This is the underside of a lantern's burner, which plugs into the tank and pulls out by hand when the wick is changed. Heights are from the rim of the tank's socket, a 24 mm bore that is straight for 9 mm down. The tank's flat top is at +1 mm, with a 41 mm opening round the socket, which is 24.7 mm outside. Air rises through that ring and must pass this part through at least 200 mm². The burner's body, with a 50.3 mm bore at its rim, is closed round the part's edge, which lies from +1.35 to +1.7 mm. A flat wick tube, 13.9 x 3.0 mm outside, runs through on the axis from 16.5 mm below the rim and must be held upright and sealed. Fuel wets the lower end; the part reaches about 50 °C. Make 500,000 a year.

Plugging in, passing air and holding the wick tube all fit one flanged cup, drawn in three stages from 0.35 mm DC01 steel and tinned for the solder joint.

The cup is 23.7 mm across, 0.15 mm a side free in the socket. Three upright ribs drawn in its wall reach 24.08 mm and so bite 0.04 mm a side. Ribs can give where a full ring would jam, and the fit stays loose enough for a hand. That bite is about the scatter of drawn cups, so some burners will sit looser.

The cup's floor is 13.5 mm below the rim and has a 14.0 x 3.1 mm slot, which leaves 0.05 mm a side for solder round the wick tube.

The flange is 49.9 mm across, to sit inside the body's rim. Its twelve 5 mm holes lie on a 16.8 mm radius, wholly over the air ring, and give 12 x 19.6 = 235 mm².

CAD program (CadQuery, mm):

```python
"""Burner base. Z is up from the lantern's floor; the rim of the tank's socket is at Z = 52.5."""

import cadquery as cq

T = 0.35  # sheet
SOLDER = 0.05
TANK_TOP = 53.5
SOCKET_R = 12
BURNER_R = 25.5
BASE_Z = TANK_TOP + 2 * T
CUP_Z, CUP_R = 39, SOCKET_R - 0.15 - T
BASE_R, BEND_R = BURNER_R - T - 0.2, 1.5
RIBS, RIB_R, RIB_H, RIB_CREST, RIB_Z = 3, 2, 0.35, SOCKET_R + 0.04, (CUP_Z + 1, BASE_Z + 2)  # they hold the burner, pushed into its socket
BASE_HOLES, BASE_HOLE_R, BASE_HOLE_D = 12, 16.8, 5
WICK_W = 12.7
WICK_T = 2
SLEEVE_W = WICK_W + 0.5 + 2 * T
SLEEVE_T = WICK_T + 0.3 + 2 * T
SLEEVE_R = SLEEVE_T / 2 - 0.2
SLEEVE_HOLE = (SLEEVE_W + 2 * SOLDER, SLEEVE_T + 2 * SOLDER)


def filled(by):
    """The solid of revolution from the base's profile, moved out by `by`, up to the top of the ribs."""
    r, low, high = CUP_R + by, CUP_Z - by, BASE_Z - by
    foot, neck = BEND_R + by, BEND_R - by
    return (
        cq.Workplane("XZ")
        .moveTo(0, low)
        .lineTo(r - foot, low)
        .tangentArcPoint((foot, foot))
        .lineTo(r, high - neck)
        .tangentArcPoint((neck, neck))
        .lineTo(BASE_R, high)
        .lineTo(BASE_R, RIB_Z[1])
        .lineTo(0, RIB_Z[1])
        .close()
        .revolve(360, (0, 0, 0), (0, 1, 0))
    )


def cup_rib(depth):
    """An upright round rib that stands out of the cup's wall, `depth` under its outer face."""
    r, low, high = RIB_R - depth, RIB_Z[0] + depth, RIB_Z[1] - depth
    end = r - 0.1
    crest = cq.Workplane("XY").circle(RIB_CREST - depth).extrude(RIB_Z[1])
    return (
        cq.Workplane("XZ")
        .moveTo(0, low)
        .lineTo(r - end, low)
        .tangentArcPoint((end, end))
        .lineTo(r, high - end)
        .tangentArcPoint((-end, end))
        .lineTo(0, high)
        .close()
        .revolve(360, (0, 0, 0), (0, 1, 0))
        .translate((CUP_R + T + RIB_H - RIB_R, 0, 0))
        .intersect(crest)
    )


base = filled(T).cut(filled(0))

rib = cup_rib(0).cut(filled(T / 2))
hollow = cup_rib(T)
for i in range(RIBS):
    turn = (0, 0, 0), (0, 0, 1), i * 360 / RIBS
    base = base.union(rib.rotate(*turn)).cut(hollow.rotate(*turn))

base = (
    base.copyWorkplane(cq.Workplane("XY", origin=(0, 0, BASE_Z)))
    .polarArray(BASE_HOLE_R, 0, 360, BASE_HOLES)
    .hole(BASE_HOLE_D)
)

sleeve_hole = (
    cq.Workplane("XY", origin=(0, 0, CUP_Z))
    .rect(*SLEEVE_HOLE)
    .extrude(-1)
    .edges("|Z")
    .fillet(SLEEVE_R)
)
base = base.cut(sleeve_hole)

result = base
```
